- Carries one track roller under the leg of a linear axis's carriage. Needed: 800 a year.
- Datum: a seat in the leg, 19 mm across and 4 mm below the leg's top, which a table covers.
- From the seat downward: a 14 mm hole 28 mm long, a loose spacer 4.05 mm thick, the roller's inner ring (bore 12 mm, 15.9 mm long), then an M8 flange nut 8 mm high.
- The nut is tightened from below to 12 N·m. The top is then out of reach. The only access is a window in the leg's side, 5.25 mm below the seat, which admits a 4 mm bar and lets it swing 45° each way.
- Worst load, in an overrun into an end buffer: 600 N sideways at the roller's middle, with 500 N along the pin acting 16.5 mm off its axis.

The pin is turned in 42CrMo4. An 18 × 3.5 mm head sits below the leg's top. The shank is 13.98 mm across and 27.5 mm long, 0.5 mm short of the hole, so the spacer clamps on the leg and not on the pin.

At the shank's end the bending moment is 600 × 12.5 + 500 × 16.5 = 15.8 N·m, about 93 MPa in the 12 mm journal. The smallest section is the 6 mm thread relief. The nut's pull of about 7.5 kN puts 265 MPa there. With some 6 N·m of thread torque the combined stress reaches about 360 MPa during tightening, close to the yield of plain carbon steel, so the pin is of alloy steel.

The journal ends 45 mm below the seat, inside the roller's ring, so the nut presses on the ring and not on a shoulder. The M8 thread runs to 55.8 mm, just within the nut.

Two crossed 4.2 mm holes lie level with the window. With one every 90° and a bar that swings 45° each way, a hole is always within reach.

CAD program (FreeCAD, mm):

```python
"""Roller pin."""

import FreeCAD as App
import Part
from FreeCAD import Vector

THIN = 18.5  # the middle of the leg's window lies half of this below the leg's top
LEAD = 0.5  # lead-in chamfers
ROLLER_BORE = 12
PIN_HEAD, PIN_SEAT, PIN_D, PIN_THREAD = (18, 3.5), (19, 4), 14, 8
PIN_SHANK_L, PIN_JOURNAL_L, PIN_L, PIN_RELIEF = 27.5, 45, 55.8, (6, 2.5)  # lengths from under the head
TOMMY_D = 4.2
TOMMY_Z = PIN_SEAT[1] - THIN / 2
PIN_PLAY, PIN_TIP = 0.02, 0.8

head_r = PIN_HEAD[0] / 2
shank_r = (PIN_D - PIN_PLAY) / 2
journal_r = (ROLLER_BORE - PIN_PLAY) / 2
relief_r = PIN_RELIEF[0] / 2
thread_r = PIN_THREAD / 2
thread_top = -PIN_JOURNAL_L - PIN_RELIEF[1]

# half section (radius, z), from the head down to the tip
section = [
    (0, PIN_HEAD[1]),
    (head_r - LEAD, PIN_HEAD[1]),
    (head_r, PIN_HEAD[1] - LEAD),
    (head_r, 0),
    (shank_r, 0),
    (shank_r, -PIN_SHANK_L),
    (journal_r, -PIN_SHANK_L),
    (journal_r, -PIN_JOURNAL_L + LEAD),
    (journal_r - LEAD, -PIN_JOURNAL_L),
    (relief_r, -PIN_JOURNAL_L),
    (relief_r, thread_top),
    (thread_r, thread_top),
    (thread_r, -PIN_L + PIN_TIP),
    (thread_r - PIN_TIP, -PIN_L),
    (0, -PIN_L),
]
points = [Vector(r, 0, z) for r, z in section]
profile = Part.Face(Part.makePolygon(points + points[:1]))
pin = profile.revolve(Vector(0, 0, 0), Vector(0, 0, 1), 360)

# crossed tommy bar holes
for axis in (Vector(1, 0, 0), Vector(0, 1, 0)):
    hole = Part.makeCylinder(TOMMY_D / 2, 2 * PIN_D, Vector(0, 0, -PIN_D))
    hole = hole.rotated(Vector(0, 0, 0), axis, 90).translated(Vector(0, 0, TOMMY_Z))
    pin = pin.cut(hole)

result = pin
Part.show(result)
```
